Background: a folding drone's front right arm carries a geared rotor at its tip. A separate cover closes it from below.

Datum: rotor axis; x outward, y toward the craft's nose, z up from the closed arm's underside.

Requirements:
- Fold 105° about a vertical axis at x = -66.6, y = -3.3. The upper bearing is a 6.2 mm bore that starts at z = 8.7. The lower one, on the cover, is centred at z = 0.6.
- Pass a motor plug of 3.2 x 1.15 mm section up through the fold axis.
- Hold a motor 8.5 x 20 mm, axis at z = 5.6, front face at x = -7. It loses 1 W and is cooled by rotor wash.
- Hold a flanged bush, 3 mm outside and 1.6 long, its flange seated at z = 10.4.
- Stay under the hub, at z = 14, and under blades that dip to z = 13.2.
- Offer a clip-on guard a hold at the tip.
- Take 30 N upward at x = 6.2, from a landing leg on the cover, for milliseconds.
- 200,000 a year, light colour.

The landing sets the root: 30 N x 72.8 mm over the 9.3 mm between the bearings' centres is 235 N on the trunnion. Made 6 mm across with a 3.8 mm bore for the plug, it sees about 19 MPa in bending at its foot, which even ABS would bear for a moment. The roof under it is 1.6 mm thick; other walls are 0.95 mm.

Beside the hinge, those walls are too weak for ABS. At x = -60 the open trough is only 5.15 mm deep, with a section modulus of 11.6 mm³, so 30 N x 66.2 mm puts about 170 MPa on its lower edges. ABS yields near 40 MPa, which the landing would reach even with the cover bonded on. So the arm is moulded in polyarylamide with 50% glass, good for about 250 MPa, almost 1.5 times that stress. It is gated at the tip, so that the glass lies along the beam and no weld line crosses those edges. At 1.64 g/cm³ the arm weighs 4.1 g, 1.5 g more than in ABS. The material can be coloured light grey.

Moulded as an open trough, the arm draws straight off its core, with 1.5° on the beam's sides. Two thin ribs grip the can with 0.04 mm of squeeze, and a stop stands at each end. Elsewhere 0.45 mm stays free beside the motor, so air from six roof slots of 3.9 x 1.2 mm can pass.

The dome ends at z = 13.6, just under the hub, and a 5 mm boss inside it holds the bush in a 2.98 mm seat, as the stiff material bears less squeeze than ABS. Four 1.2 mm pilots, wide for the same reason, take the cover's screws, and a small clip holds the leads. A 3.4 mm notch in the tip lug locates the guard.

CAD program (CadQuery, mm):

```python
"""Front right arm, moulded in polyarylamide with 50% glass."""

import math
import cadquery as cq

WALL = 0.95
DRAFT = 0.6
TIGHT = 0.04
BUSH_TIGHT = 0.02  # the glass-filled material stretches little, so bush and screws squeeze it less than ABS
SMALL_PILOT = 1.2
SMALL_BOSS = 3.2
ROWS = ((-3, 0, 11.2), (-28, 0, 11.4), (-46, 0, 11.8), (-51, 0.6, 10.8), (-57, 1.6, 8.4), (-66.6, 3.3, 8.4))
UNDERSIDE = ((-29, 0), (-50, 2.2))
ARM_HALF = 5.4
MOTOR_HALF = 5.8
ARM_EDGE = 1.7
ARM_DRAFT = 1.5
ARM_BLEND = 2
KNUCKLE_R = 5.7
DOME_R, DOME_TOP, LUG_X, LUG_R, LUG_TOP, GUARD_FLOOR = 9.3, 13.6, 5.3, 7.3, 5.8, 4.2
VENT_X, VENT_PITCH, VENT_Y, VENT = -11.8, 5.2, 1.9, (3.9, 1.2)
COVER_SCREW, COVER_BOSS_TOP, COVER_T = (-8.8, 6.4), 7.4, 1.05
TIP_SCREW, ROOT_SCREW = 10.7, 12.5  # from the rotor axis and from the hinge
LEAD_CLIP = (-42, 2.95, 6.8)
TRUNNION_D, TRUNNION_H, WIRE_HOLE, KNUCKLE_ROOF = 6, 2.6, 3.8, 1.6
MOTOR_D = 8.5
MOTOR_LENGTH = 20
MOTOR_X = -7
MOTOR_Z = 5.6
CRADLES = (-8.6, -25.4)
SHAFT_D = 1.5
BUSH_D = 3
BUSH_LENGTH = 1.6
BUSH_BOSS = 5
UPPER_BUSH = 10.4


def tan(degrees):
    return math.tan(math.radians(degrees))


def corners(points):
    """Each corner of an outline of (u, v) or (u, v, radius), with the directions of the sides that meet there."""
    spots = [cq.Vector(p[0], p[1]) for p in points]
    for k, p in enumerate(spots):
        yield p, (p - spots[k - 1]).normalized(), (spots[(k + 1) % len(spots)] - p).normalized(), points[k][2] if len(points[k]) > 2 else 0


def inset(points, d):
    """The convex, counter-clockwise outline moved inward by d, its radii following."""
    out = []
    for p, a, b, r in corners(points):
        q = p + cq.Vector(-a.y - b.y, a.x + b.x) * (d / (1 + a.dot(b)))
        out.append((q.x, q.y, r and max(r - d, 0.2)))
    return out


def contour(plane, points):
    """A closed outline on a workplane, from a sharp first corner. The others are rounded by their radius."""
    line = plane.moveTo(*points[0][:2])
    for p, a, b, r in list(corners(points))[1:]:
        turn = a.getAngle(b)
        back = r * math.tan(turn / 2)
        start = p - a * back
        line = line.lineTo(start.x, start.y)
        if r:
            middle = p + (b - a).normalized() * (r / math.cos(turn / 2) - r)
            line = line.threePointArc(middle, p + b * back)
    return line.close()


def spun(profile, at=(0, 0)):
    """A profile of (radius, z) revolved about a vertical axis through at."""
    return contour(cq.Workplane("XZ", origin=(*at, 0)), profile).revolve(360, (0, 0, 0), (0, 1, 0))


def post(at, z0, z1, d, draft=0):
    """A round of diameter d at z0 that runs up to z1, narrowing by the draft."""
    return spun([(0, z0), (d / 2, z0), (d / 2 - (z1 - z0) * tan(draft), z1), (0, z1)], at)


def rib(w, h, at, z0, z1):
    """A rectangle at z0 that runs up to z1, widening by the draft."""
    grow = 2 * (z1 - z0) * tan(DRAFT)
    return (
        cq.Workplane("XY", origin=(*at, z0))
        .rect(w, h)
        .workplane(offset=z1 - z0)
        .rect(w + grow, h + grow)
        .loft(ruled=True)
    )


def pilot(at, mouth, bottom, d):
    """A cored hole with a lead-in at its mouth; only a deep one is drafted."""
    r, depth = d / 2, bottom - mouth
    taper = depth * tan(DRAFT) if depth > 3.3 else 0
    return spun([(0, mouth), (r + 0.2, mouth), (r, mouth + 0.3), (r - taper, bottom), (0, bottom)], at)


def under(height, reach=20):
    """All that lies below a height over the arm's underside."""
    line = [(reach, 0), *UNDERSIDE, (-70 - reach, UNDERSIDE[-1][1])]
    points = [*((x, z + height) for x, z in line), (-70 - reach, -50), (reach, -50)]
    return cq.Workplane("XZ").polyline(points).close().extrude(reach, both=True)


def arm_form(wall=0):
    """Beam, knuckle and gear pod of a left arm as one solid, or the room a wall inside it."""
    x, y, top = ROWS[-1]
    low, sections = -1 - wall, []
    for row_x, middle, height in ROWS:
        half = (MOTOR_HALF if row_x >= MOTOR_X - MOTOR_LENGTH - 1 else ARM_HALF) - wall
        foot, edge = half - low * tan(ARM_DRAFT), half - (height - wall) * tan(ARM_DRAFT)
        section = [
            (middle - foot, low),
            (middle + foot, low),
            (middle + edge, height - wall, ARM_EDGE - wall),
            (middle - edge, height - wall, ARM_EDGE - wall),
        ]
        sections.append(contour(cq.Workplane("YZ", origin=(row_x, 0, 0)), section).val())

    def round_of(points, at):
        outline = inset([(-5, -5), *points, (-5, points[-1][1])], wall)[1:-1]
        return spun([(0, low), (outline[0][0], low), *outline[1:], (0, outline[-1][1])], at)

    form = (
        cq.Workplane(obj=cq.Solid.makeLoft(sections, True))
        .union(round_of([(KNUCKLE_R + 0.1, -5), (KNUCKLE_R - 0.15, top + 0.1, 1.3)], (x, y)))
        .union(round_of([(DOME_R + 0.05, -5), (DOME_R - 0.3, DOME_TOP - 2.3, 2.5), (5.6, DOME_TOP, 3)], (0, 0)))
        .union(round_of([(LUG_R + 0.05, -5), (LUG_R - 0.2, LUG_TOP, 0.7)], (LUG_X, 0)))
    )
    if wall:
        return form

    def beside_dome(e):
        p = e.positionAt(0.5)
        return p.x < -6.5 and math.hypot(p.x, p.y) < DOME_R + 0.3

    return form.edges("%BSPLINE").filter(beside_dome).fillet(ARM_BLEND)


def cover_screws():
    """Where the screws of a left arm's cover bear: two beside the motor, one outboard of the leg, one at the root."""
    (x0, y0, _), (x1, y1, _) = ROWS[-1], ROWS[-2]
    return [
        (*COVER_SCREW, 0),
        (COVER_SCREW[0], -COVER_SCREW[1], 0),
        (TIP_SCREW, 0, 0),
        (x0 + ROOT_SCREW, round(y0 + (y1 - y0) * ROOT_SCREW / (x1 - x0), 1), UNDERSIDE[-1][1]),
    ]


def guard_notch():
    return cq.Workplane("XY", origin=(DOME_R + 0.1, 0, GUARD_FLOOR)).box(
        14 - DOME_R - 0.1, 3.4, 20 - GUARD_FLOOR, centered=(False, True, False)
    )


def vents(size, row, z):
    """Two rows of three slots along the motor, upward from z."""
    return (
        cq.Workplane("XY", origin=(VENT_X - VENT_PITCH, 0, z))
        .rarray(VENT_PITCH, 2 * row, 3, 2)
        .rect(*size)
        .extrude(4)
        .edges("|Z")
        .fillet(0.4)
    )


def left_arm():
    x, y, top = ROWS[-1]
    *sides, tip, root = cover_screws()
    r, crest, can, room = TRUNNION_D / 2, top + 0.1 + TRUNNION_H, (MOTOR_D - TIGHT) / 2, arm_form(WALL / 2)
    airway = [(1, MOTOR_Z + can), (1.1, 12), (can - 0.07, 12), (can + 0.03, 3), (can + 0.8, 1.5)]
    airway += [(-u, v) for u, v in reversed(airway)]

    shell = arm_form()
    for at in sides:
        shell = shell.union(spun([(0, -1), (1.75, -1), (1.6, COVER_BOSS_TOP, 1.3), (0, COVER_BOSS_TOP)], at[:2]))
    shell = shell.cut(arm_form(WALL))

    # The motor is held by narrow ribs and a stop at each end, so that the rotor's wash passes all round it
    for cradle in CRADLES:
        passage = cq.Workplane("YZ", origin=(cradle, 0, 0)).polyline(airway).close().extrude(1, both=True)
        shell = shell.union(rib(WALL, 12, (cradle, 0), 1.6, 11.5).intersect(room).cut(passage))
    for stop in (MOTOR_X + 0.52, MOTOR_X - MOTOR_LENGTH - 0.52):
        shell = shell.union(rib(WALL, 2.4, (stop, 0), MOTOR_Z + 2.6, 13).intersect(room))

    # Clip of the leads, thick roof under the trunnion, and the bosses of bush, tip screw and root screw
    clip_x, clip_y, clip_z = LEAD_CLIP
    tip_boss = cq.Workplane("XY", origin=(TIP_SCREW, 0, 0)).box(4.4, 5, LUG_TOP, centered=(True, True, False))
    shell = (
        shell.union(rib(3, WALL, (clip_x, clip_y - WALL / 2), clip_z, 13).intersect(room))
        .union(post((x, y), top + 0.1 - KNUCKLE_ROOF, top, 2 * KNUCKLE_R).intersect(room))
        .union(post((0, 0), UPPER_BUSH, DOME_TOP - 0.5, BUSH_BOSS, -1))
        .union(post(root[:2], root[2], DOME_TOP, SMALL_BOSS, -DRAFT).intersect(room))
        .union(tip_boss.intersect(room))
        .cut(pilot((0, 0), UPPER_BUSH, UPPER_BUSH + BUSH_LENGTH + 0.2, BUSH_D - BUSH_TIGHT))
        .cut(post((0, 0), UPPER_BUSH, DOME_TOP + 1, SHAFT_D + 1))
        .cut(under(COVER_T))
    )
    for at in (*sides, tip, root):
        shell = shell.cut(pilot(at[:2], at[2] + COVER_T, at[2] + COVER_T + 4, SMALL_PILOT))

    # Hollow trunnion, vents and the notch for a guard
    return (
        shell.union(spun([(0, top - 0.5), (r, top - 0.5), (r, crest - 0.3), (r - 0.3, crest), (0, crest)], (x, y)))
        .cut(post((x, y), top - 2, crest + 1, WIRE_HOLE, -DRAFT))
        .cut(vents(VENT, VENT_Y, MOTOR_Z + can))
        .cut(guard_notch())
    )


result = left_arm().mirror("XZ")
```
